Background: a round holding brake is to be bolted behind a motor whose rear face was not made for it. This plate joins the two. Heights run from the motor's rear face.

Requirements:
- Motor side: a spigot 21.95 mm across, 1.5 mm high; four M4 threads on a 34.2 mm circle, at 45 degrees to the axes. The motor's outline is 85 mm high.
- Brake side: a flat steel plate 59 mm across, seated at 6 mm. Three M3 screws hold it, 24.75 mm from the axis at 30, 150 and 270 degrees; their tips reach down to 0.5 mm.
- Nothing may stand above the brake's seat inside its 59 mm.
- A turning hub, 16.5 mm across, passes through the middle.
- The brake's torque is 4 N m, and its axis must follow the motor's.
- 5,000 a year.

The brake must be centred on the motor, so the plate has a round fit on each side. A 22 mm bore takes the motor's spigot with 0.05 mm of play. A sunk seat 59.2 mm across and 1.2 mm deep takes the brake's plate. The bore also clears the hub by 2.75 mm all round.

The shape is flat and its fits need cutting in any case, so it is milled from sawn 6061 plate in two set-ups, and no casting die is needed. The second set-up picks up the bore, which ties the two fits together.

The middle is a 62 mm boss, 6 mm thick under the brake. That gives the three M3 screws about 5.5 mm of thread; at 4 N m each takes only 4000 / 24.75 / 3 = 54 N sideways. Countersinks 9.2 mm wide drop the M4 heads 0.1 mm below the seat. Outside the boss the rim is 4 mm thick and 65 mm wide, and follows the motor at top and bottom.

The model, in FreeCAD:

```python
"""Adapter plate."""

import math
import FreeCAD as App
import Part
from FreeCAD import Vector

FLANGE = 85.5
FACE_PCD = 34.2
BODY, ARM, ARM_R, CUTBACK_R = 85, 56, 4.5, 5
CLEAR = {3: 3.4, 4: 4.5}  # clearance holes by screw size
TAIL_SPIGOT_D = 22
ADAPTER_W, ADAPTER_RIM_T, ADAPTER_T, ADAPTER_BOSS_D, ADAPTER_PILOT_H = 65, 4, 6, 62, 1.2
ADAPTER_SINK_D = 9.2  # the heads lie just under the brake's seat
PLATE_D = 59
PLATE_PLAY = 0.2
BOLT_PCD = 49.5
MOUNT_SCREW_ANGLE = 30
BOLT_R = BOLT_PCD / 2


def polar(radius, degrees):
    return radius * math.cos(math.radians(degrees)), radius * math.sin(math.radians(degrees))


def circle_of(radius, count, first=0):
    return [polar(radius, first + 360 / count * k) for k in range(count)]


FACE_HOLES = circle_of(FACE_PCD / 2, 4, 45)
MOUNT_SCREWS = circle_of(BOLT_R, 3, MOUNT_SCREW_ANGLE)


def revolved(points):
    """A section (radius, z) revolved about z."""
    corners = [Vector(radius, 0, z) for radius, z in points]
    section = Part.Face(Part.makePolygon(corners + corners[:1]))
    return section.revolve(Vector(0, 0, 0), Vector(0, 0, 1), 360)


def centred_box(width, depth, height):
    return Part.makeBox(width, depth, height, Vector(-width / 2, -depth / 2, 0))


def cross(height, inset=0):
    """The motor's outline, moved in by inset."""
    body, arm = BODY - 2 * inset, ARM - 2 * inset
    solid = centred_box(body, arm, height).fuse(centred_box(arm, body, height)).removeSplitter()

    def upright_edges(shape):
        return [(e, abs(abs(e.CenterOfMass.x) - abs(e.CenterOfMass.y)))
                for e in shape.Edges if abs(e.CenterOfMass.z - height / 2) < 0.01]

    solid = solid.makeFillet(max(ARM_R - inset, 2), [e for e, off in upright_edges(solid) if off > 1])
    return solid.makeFillet(CUTBACK_R + inset, [e for e, off in upright_edges(solid) if off < 0.01])


pilot, top, bore, boss = (PLATE_D + PLATE_PLAY) / 2, ADAPTER_T + ADAPTER_PILOT_H, TAIL_SPIGOT_D / 2, ADAPTER_BOSS_D / 2

plate = cross(ADAPTER_RIM_T, 0.4).common(centred_box(ADAPTER_W, FLANGE, ADAPTER_RIM_T))
# Sunk seat that centres the brake by its end plate
plate = plate.fuse(revolved([(0, 0), (boss, 0), (boss, top), (pilot + 0.4, top), (pilot, top - 0.4), (pilot, ADAPTER_T), (0, ADAPTER_T)])).removeSplitter()

cuts = [revolved([(0, 0), (bore + 0.3, 0), (bore, 0.3), (bore, top), (0, top)])]
for x, y in FACE_HOLES:
    cuts.append(Part.makeCylinder(CLEAR[4] / 2, ADAPTER_T, Vector(x, y, 0)))
    cuts.append(Part.makeCone(0, ADAPTER_SINK_D / 2, ADAPTER_SINK_D / 2, Vector(x, y, ADAPTER_T - ADAPTER_SINK_D / 2)))
for x, y in MOUNT_SCREWS:
    cuts.append(Part.makeCylinder(3 / 2, ADAPTER_T, Vector(x, y, 0)))
for tool in cuts:
    plate = plate.cut(tool)

result = plate.removeSplitter()
Part.show(result)
```
